- Covers the cables where they leave the hollow elbow joint of a robot arm, beside the elbow's motor.
- Datum: the elbow's axis and the floor of a round recess in the arm; heights from that floor.
- Recess: 290 mm across at the floor, widening upward, its rim at 74 mm. On the forearm's side its wall rises to about 180 mm.
- Fixing: three M5 threads in the floor, 127 mm from the axis, at -90°, -172° and 140°.
- Cables rise to about 185 mm near the axis. All but the motor's own leave in two bundles, at about -52° and -142°, below 140 mm. The first goes through a 46 mm hole in the recess's wall, centred at 112 mm.
- Motor: axis 140 mm from the elbow's, at 28°. Its body is 160 mm square and taller than the cover. Its sockets stand up to 119 mm from the motor's axis, at 118°, and face the elbow's side. The upper one's cable, about 5 mm thick, climbs from 182 mm, at 73 mm from the elbow's axis and 121°, to 202 mm, at 101 mm and 98°.
- Must come off for service without unplugging anything.
- Paper dust, occasional knocks; 300 a year.

The shape is a dome with deep screw wells and cut-outs that no flat sheet would give. Moulding makes it in one shot, and PC-ABS stands knocks.

The skin is 3 mm thick and 200 mm high, which leaves about 12 mm above the cables near the axis. It is 289 mm across at its lower edge, which lies at 62 mm. That edge dips at least 12 mm into the recess, so dust meets an overlap and not an open joint.

Three hollow posts run from the dome down to the floor. The screws go down inside them and clamp 3 mm seats at the bottom. Posts and wells have 0.6° of draft.

A window open to the side clears the motor's body by 6 to 9 mm and its sockets by about 10. The cover therefore lifts straight off past the plugged motor. The window's two inner edges beside the sockets, at -17 and 67 in its outline, also let out the cable to the motor's upper socket. It passes under the edge at about 182 mm, where the skin's underside lies at 190 mm, so it has over 5 mm to spare, and climbs out through the window. With these edges 15 mm nearer the sockets the cover would foul it: there the cable runs at about 189 mm, and the skin would lie at 182 to 186 mm. Two arched mouths, 56 and 68 mm wide at the top, let the cable bundles out and are open at the bottom, so the cables stay in place.

The model, in build123d:

```python
"""Elbow cover."""

import math
from typing import NamedTuple
from build123d import *

class Holes(NamedTuple):
    """Holes at points of a plane whose z looks out of the metal. kind: drill, ream or tap; sink: diameter and depth of a counterbore; fine: a fine pitch; cone: another drill point than the usual."""
    plane: Plane
    points: list
    d: float
    depth: float
    kind: str = "drill"
    through: bool = False
    sink: tuple = (0, 0)
    fine: float = 0
    cone: float = 0

    @property
    def pitch(self):
        return (self.fine or PITCH[self.d]) if self.kind == "tap" else 0


def polar(radius, angle):
    return radius * math.cos(math.radians(angle)), radius * math.sin(math.radians(angle))


def facing(way, x=0.0, y=0.0, z=0.0):
    """The plane through a point that looks along an axis. Its own x is the piece's x (y where it looks along x)."""
    normal = [0, 0, 0]
    normal["xyz".index(way[1])] = 1 if way[0] == "+" else -1
    return Plane((x, y, z), x_dir=(0, 1, 0) if way[1] == "x" else (1, 0, 0), z_dir=normal)


PITCH = {3: 0.5, 4: 0.7, 5: 0.8, 6: 1, 8: 1.25, 10: 1.5, 12: 1.75, 14: 1.5, 16: 2, 18: 1.5, 20: 2.5, 22: 1.5, 24: 3, 25: 1.5}
A3_MOTOR_ANGLE = -28
A3_FLOOR = facing("+y", y=-60)
ELBOW_COVER_HOLES = Holes(A3_FLOOR, [polar(127, a) for a in (-90, -172, 140)], 5, 12, "tap")
COVER_POST, COVER_SEAT, COVER_DRAFT = 14, 3, 0.6
ELBOW_COVER = [(0, 197), (60, 197, 97), (138, 150, 57), (141.5, 62), (144.5, 62), (141, 151.7, 60), (61, 200, 100), (0, 200)]


def outline(corners):
    """A face from corners (x, y) or (x, y, radius)."""
    spans = []
    for k, (x, y, *r) in enumerate(corners):
        here = Vector(x, y)
        back, on = ((Vector(*corners[i % len(corners)][:2]) - here).normalized() for i in (k - 1, k + 1))
        half = math.radians(back.get_angle(on)) / 2
        if r and r[0]:
            leg = r[0] / math.tan(half)
            spans.append((here + back * leg, here + (back + on).normalized() * (r[0] / math.sin(half) - r[0]), here + on * leg))
        else:
            spans.append((here,))
    edges = []
    for span, following in zip(spans, spans[1:] + spans[:1]):
        if len(span) == 3:
            edges.append(Edge.make_three_point_arc(*span))
        if (following[0] - span[-1]).length > 1e-6:
            edges.append(Edge.make_line(span[-1], following[0]))
    return Face(Wire(edges))


def spin(profile, plane=Plane.XY, mode=Mode.ADD):
    """Revolves a profile of (radius, height) corners about the plane's normal."""
    return revolve(plane.location * Plane.XZ.location * outline(profile), Axis(plane.origin, plane.z_dir), mode=mode)


def prism(corners, z0, z1, plane=Plane.XY, mode=Mode.ADD):
    return extrude(plane.offset(z0).location * outline(corners), z1 - z0, dir=plane.z_dir, mode=mode)


def cover_wells(holes, top):
    """The wells down which a cover's screws go."""
    with BuildPart() as wells:
        for x, y in holes.points:
            spin([(0, 0), (2.75, 0), (2.75, COVER_SEAT), (4.75, COVER_SEAT), (4.75 + top * math.tan(math.radians(COVER_DRAFT)), top), (0, top)], facing("+z", x, y))
    return wells.part


def cover_shell(profile, holes, window):
    """A cover's skin, with hollow posts down to its screws and a window for the motor."""
    top = profile[-1][1]
    spin(profile)
    inside = Solid.revolve(Plane.XZ.location * outline([(0, 0), (profile[len(profile) // 2][0] - 0.5, 0), *[(max(r - 1, 0), z - 1, *c) for r, z, *c in profile[len(profile) // 2 + 1:]]]), 360, Axis.Z)
    add([Solid.make_cone(COVER_POST / 2, COVER_POST / 2 + top * math.tan(math.radians(COVER_DRAFT)), top, Plane((x, y, 0))) & inside for x, y in holes.points])
    add(cover_wells(holes, top), mode=Mode.SUBTRACT)
    extrude(window, top + 1, dir=(0, 0, 1), taper=COVER_DRAFT, mode=Mode.SUBTRACT)


with BuildPart() as cover:
    # The window's inner edges at -17 and 67 let the cable to the motor's upper socket climb out
    cover_shell(ELBOW_COVER, ELBOW_COVER_HOLES, Rot(0, 0, -A3_MOTOR_ANGLE) * outline([(52, -90, 12), (200, -90), (200, 131), (-17, 131, 12), (-17, 67, 12), (52, 67, 12)]))
    for angle, half, top in ((-52, 28, 146), (-142, 34, 160)):
        prism([(-half - 2, 30), (half + 2, 30), (half, top, 24), (-half, top, 24)], 100, 160, facing("+x").rotated((0, 0, angle)), Mode.SUBTRACT)

result = cover.part
```
